Where a PVC-jacketed cable, 7.6 mm across, enters a metal plug housing, a part is needed that passes a pull of up to 125 N from the jacket to the housing and keeps the cable from twisting. The housing splits along the cable's axis. Its rear wall is 1.45 mm thick with a 9.6 mm round hole, and in front of the wall is a pocket 13.4 mm wide, 9.8 mm high and 1.85 mm long. Behind the wall, a latch bridge slides 2 mm back at 6.4 mm above the axis, the housing's underside lies 6 mm below it, and a pull tab's arms pass 7.1 mm to either side. Each year takes 200,000, for use at 0 to 70 °C.

Flexible PVC moulded onto the PVC jacket grips it without a separate fastener. The part covers 6.1 mm of cable, so 125 N shears the joint at 125 / (π x 7.6 x 6.1) = 0.86 MPa; a pull test should confirm the bond.

A flange 12 mm wide, 9.7 mm high and 1.7 mm thick sits in the pocket. About 36 mm² of it bears on the wall round the hole, which is 3.5 MPa. Its flat top and bottom have 0.05 mm of room each and stop twist. The 0.7 mm left at each side takes the stub of the mould's gate.

The neck fills the 9.6 mm hole with a 1 mm wall. Outside, a 12 mm collar 2.9 mm long passes 0.4 mm under the latch bridge and ends level with the housing's underside. The mould parts along the cable's axis.

The part in FreeCAD (millimetres):

```python
"""Strain relief.

The cable's axis runs along y at z = 4.5 (AXIS). The outer face of the housing's rear wall is at y = -35 (REAR), with the housing toward +y and the latch bridge above.
"""

import math

import FreeCAD as App
import Part
from FreeCAD import Vector

REAR = -35
AXIS = 4.5
CORNER = 0.4
CABLE_D = 7.6
JACKET_Y = (-40, -23)
COLLAR_D, COLLAR_END = 12, -38
NECK_D, FLANGE_W, FLANGE_Y = 9.6, COLLAR_D, (-33.5, -31.8)


def block(width, y0, y1, z0, z1, r=CORNER, draft=1):
    """A drafted block that has its full size at z0."""
    x = width / 2 - r
    core = Part.makePolygon([
        Vector(-x, y0 + r, z0),
        Vector(x, y0 + r, z0),
        Vector(x, y1 - r, z0),
        Vector(-x, y1 - r, z0),
        Vector(-x, y0 + r, z0),
    ])
    height = z1 - z0
    inset = height * math.tan(math.radians(draft))
    bottom = core.makeOffset2D(r)
    top = core.makeOffset2D(r - inset).translated(Vector(0, 0, height))
    return Part.makeLoft([bottom, top], True, True)


def rod(d, y0, y1, x=0, z=AXIS):
    return Part.makeCylinder(d / 2, y1 - y0, Vector(x, y0, z), Vector(0, 1, 0))


def relief_form():
    """The strain relief without the cable's room."""
    profile = Part.makePolygon([
        Vector(0, COLLAR_END, AXIS),
        Vector(COLLAR_D / 2, COLLAR_END + 0.2, AXIS),
        Vector(COLLAR_D / 2, REAR - 0.1, AXIS),
        Vector(NECK_D / 2, REAR - 0.02, AXIS),
        Vector(NECK_D / 2, FLANGE_Y[0] + 0.3, AXIS),
        Vector(0, FLANGE_Y[0] + 0.3, AXIS),
        Vector(0, COLLAR_END, AXIS),
    ])
    body = Part.Face(profile).revolve(Vector(0, 0, AXIS), Vector(0, 1, 0), 360)
    rim = [
        e for e in body.Edges
        if not e.Degenerated and abs(e.CenterOfMass.y - (COLLAR_END + 0.2)) < 1e-3
    ]
    body = body.makeFillet(0.4, rim)
    # the flange locks it against pull and twist
    upper = block(FLANGE_W, *FLANGE_Y, AXIS, AXIS + NECK_D / 2 + 0.05)
    lower = upper.mirror(Vector(0, 0, AXIS), Vector(0, 0, 1))
    return body.fuse(upper).fuse(lower).removeSplitter()


result = relief_form().cut(rod(CABLE_D, *JACKET_Y)).removeSplitter()
Part.show(result)
```
